With the door open, nobody may touch an 800 A switch's live parts from the front, though its contact windows must stay visible; sizes in mm are from the cabinet's centreline (right positive), front flange and underside. Live parts stand 268 to 639 high, the mains neutral's stud at -15.5, 359 high, its tip 49 deep; M6 nuts wait at ±252, 140 and 616 high, on steel brackets 20 deep, and a plate 359 deep has slots 66 x 5 at ±150, lower edge 705 high, with the back wall at 378. The door opening is 552 wide, cables come from below, a cross duct starts 718 high and 272 deep, an upright one fills 249.5 to 274.5 from 279 deep, a handle with a 53 hub goes on a socket at -80.5, 464 high, and is stowed at -227 to -274, 471 high, sliding out forward; inside it reaches 64 °C, and 500 are made yearly.

Live parts must be covered but the contacts seen, so this is clear 3 mm polycarbonate, cut from sheet and bent hot. The front is 545 mm wide, which passes the door opening, and stands from 30 to 708 mm high. The top runs back 283 mm and so reaches 28 mm in under the cross duct. Two tongues, 60 x 70 mm, rest in the plate's slots, so the rear edge needs no screws. A corner is cut out 4 mm clear of the upright duct.

The 7.5 mm screw holes let the sheet grow: 53 x 10⁻⁶ x 504 x 44 K = 1.2 mm more than the steel, where 1.5 mm is free.

A notch 75 mm high, open to the left edge, frees the socket and lets the stowed handle slide out. It ends 15 mm beside the neutral's stud, whose tip is 29 mm behind the sheet, so with a lower edge at 348 mm a finger could reach it. That edge is therefore at 430 mm. This still leaves 7 mm under the handle's hub, and the sheet covers the stud and the lowest 44 mm of the switch's face, which is 12 mm behind it. A jointed test finger, 12 mm thick, bends over the edge 60 mm from its tip and so ends at 370 mm, above the stud's top at 365 mm and 17 mm in front of its tip.

The guard is also open below for cables. With a lower edge at 120 mm, live parts would start 148 mm above it, and a hand could reach up to them. The sheet therefore goes down to 30 mm. The gap to the cabinet's sill is then 19 mm, which lets fingers in but no hand, and live parts start 238 mm above the edge. The cables come up at least 86 mm deep, well behind the sheet, and a corner 45 x 45 mm cut out at the lower right lets the door's earth wire through. The nearest live part is 270 mm from that corner, beyond the 200 mm of a hand, and a forearm is too thick to follow.

CAD program (FreeCAD, mm):

```python
"""Guard. x = 0 is the cabinet's centreline, y = 0 the sheet's front, 17 behind the front flange, and z = 0 its lower edge, 30 above the underside (BASE)."""

import math

import FreeCAD as App
import Part
from FreeCAD import Vector

GA14 = 1.9
TOOTHED_WASHER = {4: (4.3, 8, 0.5), 5: (5.3, 10, 0.6), 6: (6.4, 11, 0.7), 8: (8.4, 15, 0.8)}
PAN = {2.2: (4.2, 1.83), 2.9: (5.5, 2.4), 3: (5.6, 2.4), 3.5: (6.6, 2.9), 3.9: (7.4, 3.24), 4: (8, 3.1), 4.8: (9.1, 3.98), 5: (9.5, 3.7), 6: (12, 4.6)}
WIDTH = 600
DEPTH = 380
BODY_T = GA14
GASKET_T = 2
BASE = PAN[4.8][1] + TOOTHED_WASHER[5][2] + BODY_T + GASKET_T
PLATE_Y = 359
GUARD_W, GUARD_T, GUARD_Y, GUARD_BOTTOM, GUARD_TOP, GUARD_RETURN = 545, 3, 17, BASE + 30, BASE + 708, 283  # its top reaches in under the lower duct
GUARD_TONGUES = (-150, 150)
GUARD_TONGUE = (60, 70)
GUARD_NOTCH = (-37, BASE + 430, BASE + 505)  # its lower edge keeps fingers off the neutral's stud
GUARD_WIRE_GAP = 45  # wide and high, at the lower right corner
GUARD_SCREW_X, GUARD_SCREW_Z = 252, (BASE + 140, BASE + 616)
CONTROL_Y = 332
DUCTS = {  # length, width, height, middle of the floor, upright
    "Top": (492, 40, 60, (-3, CONTROL_Y, BASE + 913), False),
    "Lower": (492, 40, 60, (-3, CONTROL_Y, BASE + 738), False),
    "Link": (132, 25, 60, (236, CONTROL_Y, BASE + 825.5), True),
    "Side": (440, 25, 80, (262, PLATE_Y, BASE + 495), True),
}


def symmetric(points):
    """The right half of an outline, and its mirror image."""
    return points + [(-p[0], *p[1:]) for p in reversed(points)]


def outline(points):
    """A closed face through (x, y, z) or (x, y, z, corner radius)."""
    corners = [Vector(*p[:3]) for p in points]
    edges, ends = [], []
    for i, p in enumerate(points):
        corner = corners[i]
        if len(p) > 3:
            r = p[3]
            before = (corners[i - 1] - corner).normalize()
            after = (corners[(i + 1) % len(corners)] - corner).normalize()
            angle = before.getAngle(after) / 2
            start = corner + before * (r / math.tan(angle))
            end = corner + after * (r / math.tan(angle))
            middle = corner + (before + after).normalize() * (r / math.sin(angle) - r)
            edges.append(Part.Arc(start, middle, end).toShape())
            ends.append((start, end))
        else:
            ends.append((corner, corner))
    for (_, a), (b, _) in zip(ends, ends[1:] + ends[:1]):
        edges.append(Part.LineSegment(a, b).toShape())
    return Part.Face(Part.Wire(Part.sortEdges(edges)[0]))


top = GUARD_TOP - GUARD_BOTTOM
_, duct_w, duct_h, (duct_x, duct_y, _), _ = DUCTS["Side"]
half, length = GUARD_TONGUE[0] / 2, GUARD_TONGUE[1]

# bent sheet
left, bend = -GUARD_W / 2, 2 * GUARD_T
section = outline([
    (left, 0, 0),
    (left, 0, top, bend + GUARD_T),
    (left, GUARD_RETURN, top),
    (left, GUARD_RETURN, top - GUARD_T),
    (left, GUARD_T, top - GUARD_T, bend),
    (left, GUARD_T, 0),
])
part = section.extrude(Vector(GUARD_W, 0, 0))

# tongues
tongue = outline(symmetric([(half + 10, -10, 0), (half + 10, 0, 0), (half, 0, 0, 6), (half, length, 0, 4)]))
tongue = tongue.extrude(Vector(0, 0, GUARD_T))
part = part.multiFuse([tongue.translated(Vector(x, GUARD_RETURN, top - GUARD_T)) for x in GUARD_TONGUES]).removeSplitter()

# notch in the front
notch_x, notch_z0, notch_z1 = GUARD_NOTCH
notch = Part.makeBox(notch_x + WIDTH / 2, GUARD_T, notch_z1 - notch_z0, Vector(-WIDTH / 2, 0, notch_z0 - GUARD_BOTTOM))
notch = notch.makeFillet(4, [e for e in notch.Edges if abs(e.Length - GUARD_T) < 1e-6])

# room for the side duct
x, y = duct_x - duct_w / 2 - 4, duct_y - duct_h - GUARD_Y - 4
corner = Part.makeBox(WIDTH - x, DEPTH - y, GUARD_T, Vector(x, y, top - GUARD_T))
corner = corner.makeFillet(4, [e for e in corner.Edges if abs(e.Length - GUARD_T) < 1e-6])

# room for the door's earth wire
wire_gap = Part.makeBox(2 * GUARD_WIRE_GAP, GUARD_T, 2 * GUARD_WIRE_GAP, Vector(GUARD_W / 2 - GUARD_WIRE_GAP, 0, -GUARD_WIRE_GAP))
wire_gap = wire_gap.makeFillet(4, [e for e in wire_gap.Edges if abs(e.Length - GUARD_T) < 1e-6])

# screw holes
holes = [
    Part.makeCylinder(7.5 / 2, GUARD_T, Vector(x, 0, z - GUARD_BOTTOM), Vector(0, 1, 0))
    for x in (-GUARD_SCREW_X, GUARD_SCREW_X)
    for z in GUARD_SCREW_Z
]

result = part.cut([notch, corner, wire_gap] + holes).removeSplitter()
Part.show(result)
```
